One of these in each powered glove, 50 a year, pushes and pulls the index finger closed and open, sliding up to 15.5 mm through its segments. From the front face of the finger's base, a 1 mm pin on the moving slider holds it 34.5 mm behind when half closed; ahead lie a 14 mm gap, a 37 mm segment, a 16 mm gap, a 19 mm segment, a 10 mm gap and the fingertip, whose 1 mm pin stands 4 mm in. The gaps bend up to 60, 70 and 45 degrees (23, 33 and 28 half closed), measured along a strip of fixed length 4.4 mm below this one; the way through is 4.3 mm wide and 0.3 mm high, its floor falls away over the last 4, 4 and 3 mm on each side of the three gaps (the mouths), where the strips bend too, nothing supports the piece from below in the gaps, and with the finger held straight it can be pushed with 32 N.

It has to be stiff enough to push and thin enough to bend. I use 301 spring strip, 4 mm wide to run in the 4.3 mm way.

Pushing sets the least thickness. With its two mouths, the 16 mm gap leaves the strip free over 24 mm. Clamped over that length, 0.18 mm strip would start to buckle at 4π² × 369 / 24² = 25 N, 7 N short of the 32 N, and the mouths' edges catch it only once it has bowed. So the blade is 0.20 mm thick, which buckles at 4π² × 507 / 24² = 35 N and still fits the 0.3 mm way. That is just above the 32 N, so this needs a test. At 0.15 mm it would go at 15 N.

Bending sets the most. Each bend spreads over its gap and both mouths. Flat 0.20 mm strip would reach about 790 MPa in a full fist, at a radius of 24 mm in the middle joint. The blade is laser-cut and then rolled in three arcs to the half-closed finger, at radii of about 59, 46 and 37 mm, so that it hardly resists the push there. That doesn't lower the worst bend: the arcs slide along with the blade, and in a full fist about 4 mm of the straight strip behind the middle arc is pushed into the 24 mm bend. It takes the same 790 MPa, and the strip springs back from 1,350 MPa. The end joint pulled straight from its 37 mm radius takes less: about 510 MPa.

The layer runs 4.4 mm outside the strip that keeps its length, so each arc is longer by 4.4 mm × its angle. That puts the two 1.05 mm pin holes 141 mm apart along the blade, which is 146 mm long overall. Between them the edges are plain, so it slides freely.

The part in CadQuery (millimetres):

```python
"""Index drive blade, half closed. The origin is the middle of its rear end, 38 mm behind the front face of the finger's base; x points to the fingertip, z away from the finger."""

import math
import cadquery as cq

DRIVE_W = 4
DRIVE_T = 0.2  # takes the whole push over the 24 mm that the middle gap and its mouths leave free
SPACING = 4.4  # from the bottom blade up to the drive blade
PIN_D = 1
PIN_HOLE = 1.05
PIN_END = 1.8
GAPS, POSE = (14, 16, 10), (23, 33, 28)
MOUTHS, ROOT_PINS = (4, 4, 3), (5, 5, 4)  # length of the mouths at each gap, and the pins before it
PROXIMAL_L = 37
MEDIAL_L = 19
COUPLER_X = -43
SLIDER_REAR, SLIDER_PIN_X = COUPLER_X + 5, COUPLER_X + 8.5
DOG_X = SLIDER_PIN_X - SLIDER_REAR  # where a drive blade is pinned to its slider, from the rear end of both


def step(run):
    if not isinstance(run, tuple):
        return cq.Location((run, 0, 0))
    angle, radius = run
    return cq.Location((0, 0, -radius)) * cq.Location((0, 0, 0), (0, 1, 0), angle) * cq.Location((0, 0, radius))


def bend(k):
    """The bend of the drive blade, through gap k and its two mouths. The bottom blade keeps its length."""
    return POSE[k], (GAPS[k] + 2 * MOUTHS[k]) / math.radians(POSE[k]) + SPACING


def middle_runs():
    runs = []
    for k, (length, mouth) in enumerate(zip((-SLIDER_REAR, PROXIMAL_L, MEDIAL_L), (0, *MOUTHS))):
        runs += [length - mouth - MOUTHS[k], bend(k)]
    return runs + [ROOT_PINS[-1] + PIN_END - MOUTHS[-1]]


def edge_point(at, side):
    x, _, z = (at * cq.Location((0, 0, side * DRIVE_T / 2))).toTuple()[0]
    return x, z


def draw_edge(view, run, at, end, side):
    if isinstance(run, tuple):
        middle = at * step((run[0] / 2, run[1]))
        return view.threePointArc(edge_point(middle, side), edge_point(end, side))
    return view.lineTo(*edge_point(end, side))


def pin_hole(at):
    return cq.Workplane(cq.Plane(at)).circle(PIN_HOLE / 2).extrude(PIN_D, both=True)


runs = middle_runs()
places = [cq.Location()]
for run in runs:
    places.append(places[-1] * step(run))

# Side view: forward along the upper face, back along the lower one
view = cq.Workplane("XZ").moveTo(*edge_point(places[0], 1))
for k, run in enumerate(runs):
    view = draw_edge(view, run, places[k], places[k + 1], 1)
view = view.lineTo(*edge_point(places[-1], -1))
for k, run in reversed(list(enumerate(runs))):
    if isinstance(run, tuple):
        middle = places[k] * step((run[0] / 2, run[1]))
        view = view.threePointArc(edge_point(middle, -1), edge_point(places[k], -1))
    else:
        view = view.lineTo(*edge_point(places[k], -1))

result = (
    view.close()
    .extrude(DRIVE_W / 2, both=True)
    .cut(pin_hole(cq.Location((DOG_X, 0, 0))))
    .cut(pin_hole(places[-1] * cq.Location((-PIN_END, 0, 0))))
)
```
